- Holds a 10-inch touch screen on a robot's crossbar.
- Datum: middle of the bar's top face, y toward the user, z up.
- Bar: 50 mm wide in y, 8 mm thick aluminium, can be tapped.
- The screen housing's flat back passes through y = 69, z = -5.5 and leans back 24 degrees. The housing is 160 mm high, centred on that point.
- The screen's cable leaves its back 66 mm to one side, through a 22 mm wide opening.
- A small camera, 26 mm square with a lug in front and behind, stands at the datum, with M3 screws at y = ±18 that go on into the bar.
- A cover's roof lies 33 mm above the bar.
- Users press the screen with up to 50 N, at worst on its lower edge.
- 3,000 needed each year.

A press on the screen's lower edge is what sizes this part. About the edge of the bar, 50 N make 5.2 N m. A strip 100 mm wide and 2 mm thick has 67 mm³, so it sees 78 MPa, which S355 carries with a wide margin. At 100 mm the strip also ends short of the cable's opening.

It is laser cut and bent once. The flat part covers the bar and reaches forward to the screen's plane. The leg then folds up and back past vertical, flush against the housing, and ends 31 mm above the bar, under the cover's roof.

Four M4 screws at (±38, ±15) hold it to the bar. The camera stands on top, and its screws pass through into the bar, so it needs no bracket of its own. The screen's four screws come from inside the housing, where no spanner reaches the far side, so the leg carries M4 clinch nuts. They set the leg's length: an M4 clinch nut needs about 7 mm to the edge, or the edge bulges and the nut holds less well. The upper two sit 7 mm from the leg's top edge; a leg that ended 30 mm above the bar would leave them 6 mm, 1 mm too near. At 31 mm the leg is still 2 mm under the roof. The part is zinc plated.

The part in build123d (millimetres):

```python
"""Head bracket. The bar's top face, z = 0 in the brief, lies at z = 1216.5 here; x and y are as in the brief."""

from math import radians, tan
from build123d import *

SIDES = (-1, 1)  # left, right
CLEARANCE = {3: 3.4, 4: 4.5, 5: 5.5, 6: 6.6, 8: 9}  # ISO 273, medium
CLINCH_HOLE = {3: 4.2, 4: 5.4, 5: 6.4}
UPRIGHT_TO = 1112
ARCH_R = 88
ARCH_UNDER = UPRIGHT_TO + ARCH_R
BAR_W = 50
BAR_T = 8
BAR_LIFT = 8.5
BAR_UNDER = ARCH_UNDER + BAR_LIFT
BAR_TOP = BAR_UNDER + BAR_T
EYE_Y = 0
SCREEN_TILT = 24
SCREEN_Y, SCREEN_Z = 69, 1211
SCREEN = Pos(0, SCREEN_Y, SCREEN_Z) * Rot(0, 0, 180) * Rot(90 - SCREEN_TILT, 0, 0)
NECK_SCREWS = [(s * 40, y) for s in SIDES for y in (21, 33)]
NECK_W, NECK_T, BRACKET_SCREWS = 100, 2, [(s * 38, e * 15) for s in SIDES for e in SIDES]  # head bracket
EYE_SCREWS = [(0, EYE_Y + s * 18) for s in SIDES]


def rounded_polygon(corners):
    """A face through corners (x, y) or (x, y, radius)."""
    with BuildSketch() as outline:
        with BuildLine():
            Polyline([corner[:2] for corner in corners], close=True)
        make_face()
        for x, y, radius in (corner for corner in corners if len(corner) == 3):
            fillet(outline.vertices().sort_by_distance((x, y, 0))[0], radius)
    return outline.sketch


def folded(path, thickness):
    """The section of a sheet that lies on the left of path, bent at one thickness inside."""
    points = [Vector(point) for point in path]
    normals = [Vector(0, 0, 1).cross(b - a).normalized() for a, b in zip(points, points[1:])]
    near, far = [], []
    for point, before, after in zip(points, normals[:1] + normals, normals + normals[-1:]):
        other = point + (before + after) * (thickness / (1 + before.dot(after)))
        turn = before.cross(after).Z
        radii = [(), ()] if abs(turn) < 1e-6 else [(2 * thickness,), (thickness,)][:: 1 if turn > 0 else -1]
        near.append((point.X, point.Y, *radii[0]))
        far.append((other.X, other.Y, *radii[1]))
    return rounded_polygon(near + far[::-1])


def across(outline, reach=300):
    """A side view (y, z) drawn out to both sides along x."""
    with BuildPart() as body:
        extrude(Plane.YZ.offset(-reach) * outline, amount=2 * reach, dir=(1, 0, 0))
    return body.part


knee = SCREEN_Y - (BAR_TOP - SCREEN_Z) * tan(radians(SCREEN_TILT))
tip = (SCREEN * Pos(0, 40)).position  # 7 mm beyond the upper clinch nuts
with BuildPart() as bracket:
    add(across(folded([(-BAR_W / 2, BAR_TOP), (knee, BAR_TOP), (tip.Y, tip.Z)], NECK_T), NECK_W / 2))
    for size, points in ((4, BRACKET_SCREWS), (3, EYE_SCREWS)):
        with Locations([(x, y, BAR_TOP) for x, y in points]):
            Hole(CLEARANCE[size] / 2, 2 * NECK_T)
    with Locations([SCREEN * Pos(x, y) for x, y in NECK_SCREWS]):
        Hole(CLINCH_HOLE[4] / 2, 2 * NECK_T)

result = bracket.part
```
